Inside a cable plug, this piece carries seven crimped socket contacts and brings them onto the pins of a motor's encoder socket. Heights are from the plug's seat; x points to the cable side.

- Pins: 0.6 mm, one in the centre and six on a 2.4 mm radius, the first at 30° from x.
- Socket: floor at 0.8 mm, rim at 4.6 mm; bore 8.15 mm, narrowing to 8.07; outside 10 mm. A 1.2 mm round rib stands in the bore at x = -4.1.
- Contacts: 1.2 mm across, from 1.6 to 7.4 mm; put in from above, and free to shift 0.1 mm to find the pins.
- Above: an 8 mm disc rests on the piece at 7.5 mm.
- Plug hood: bore 10.2 mm, narrowing to 10.04, with a boss at x = -5.4 whose face is at 7.5 mm and which takes a 1.6 mm tapping screw from below. Under the boss, a side pocket runs from the seat up to its face and opens into the bore; its outer end is round about the boss's axis, with a radius of 1.8 mm, narrowing to 1.72. From this round end its straight sides spread until they meet the bore 4.95 mm apart, narrowing to 4.83.
- 5 V signals, 85 °C; 30,000 a year.

Seven chambers on a 2.4 mm pitch leave little plastic between them, so the piece is moulded in glass-filled PBT, which fills thin walls and keeps its size.

A nose 5.1 mm long enters the socket and stops 0.2 mm above its floor. It narrows from 8 to 7.9 mm, and a groove in its side passes over the socket's rib, so the plug cannot go in turned.

Each chamber is 1.4 mm wide, which gives the contact its 0.1 mm of float and leaves 1 mm of wall to the next. A 0.6 mm lip at the bottom stops the contact, and a 0.95 mm hole through it lets the pin in.

Above the nose, a 9.9 mm collar, 1.4 mm thick, centres the insert in the hood. An ear with a 1.8 mm hole reaches out under the boss for the screw. The collar is cut flat at x = 4.4, so the gate's scar does not touch the hood.

The model, in CadQuery:

```python
"""Encoder plug insert; z = 0 is its collar's underside, 6.1 mm above the plug's seat."""

import math
import cadquery as cq

LEAD_IN = 0.3
SHROUD_OD = 10
SHROUD_ID = 8.15
RIB_D = 1.2
INSERT_D = 8
INSERT_NOSE_L = 5.1
INSERT_COLLAR_T = 1.4
INSERT_LIP_T = 0.6
CONTACT_FLOAT = 0.2
ENTRY_PLAY = 0.35
GATE_FLAT = 4.4
EAR_AT, EAR_R, EAR_ROOT_W, EAR_HOLE_D = -5.4, 1.6, 6, 1.8  # a screw through this ear holds insert, contacts and the disc above them in the hood
SIGNAL_CIRCLE_R, SIGNAL_NAMES = 2.4, ("5V", "TX+", "TX-", "RX-", "RX+", "0V", "shield")
SIGNAL_PIN = (0.6, 1.1)
SLEEVE_WALL = 0.3


def polar(radius, angle):
    return radius * math.cos(math.radians(angle)), radius * math.sin(math.radians(angle))


SIGNAL_CONTACTS = dict(zip(SIGNAL_NAMES, [*(polar(SIGNAL_CIRCLE_R, 30 + 60 * k) for k in range(6)), (0, 0)]))


def half_section(*points):
    """A closed (radius, z) outline, to be revolved about z."""
    return cq.Workplane("XZ").polyline(points).close()


def insert_ear(play=0):
    root = (-INSERT_D / 2 + 1, EAR_ROOT_W / 2 + play)
    flank = polar(EAR_R + play, 120)
    outline = [(root[0], -root[1]), root, (EAR_AT + flank[0], flank[1]), (EAR_AT + flank[0], -flank[1])]
    return (
        cq.Sketch()
        .push([(EAR_AT, 0)])
        .circle(EAR_R + play)
        .reset()
        .polygon([*outline, outline[0]])
        .clean()
    )


contacts = SIGNAL_CONTACTS
pin = SIGNAL_PIN[0]

r, collar, top = INSERT_D / 2, (SHROUD_OD - 0.1) / 2, INSERT_COLLAR_T
body = half_section(
    (0, -INSERT_NOSE_L), (r - 0.05 - LEAD_IN, -INSERT_NOSE_L), (r - 0.05, LEAD_IN - INSERT_NOSE_L), (r, 0), (collar, 0),
    (collar, top - LEAD_IN), (collar - LEAD_IN, top), (0, top),
).revolve(360, (0, 0), (0, 1))
body = body.union(cq.Workplane("XY").placeSketch(insert_ear()).extrude(top))

# room for the gate's scar
body = body.cut(cq.Workplane("YZ", origin=(GATE_FLAT, 0, 0)).rect(2 * SHROUD_OD, 2 * SHROUD_OD).extrude(SHROUD_OD))

rib_groove = cq.Solid.makeCone(
    RIB_D / 2 + 0.15, RIB_D / 2 + 0.1, INSERT_NOSE_L, pnt=cq.Vector(-SHROUD_ID / 2, 0, -INSERT_NOSE_L)
)
body = body.cut(cq.Workplane(obj=rib_groove))
body = body.cut(cq.Workplane("XY").center(EAR_AT, 0).circle(EAR_HOLE_D / 2).extrude(top))

result = (
    body.copyWorkplane(cq.Workplane("XY", origin=(0, 0, top)))
    .pushPoints(list(contacts.values()))
    .cboreHole(pin + ENTRY_PLAY, pin + CONTACT_FLOAT + 2 * SLEEVE_WALL, top + INSERT_NOSE_L - INSERT_LIP_T)
)
```
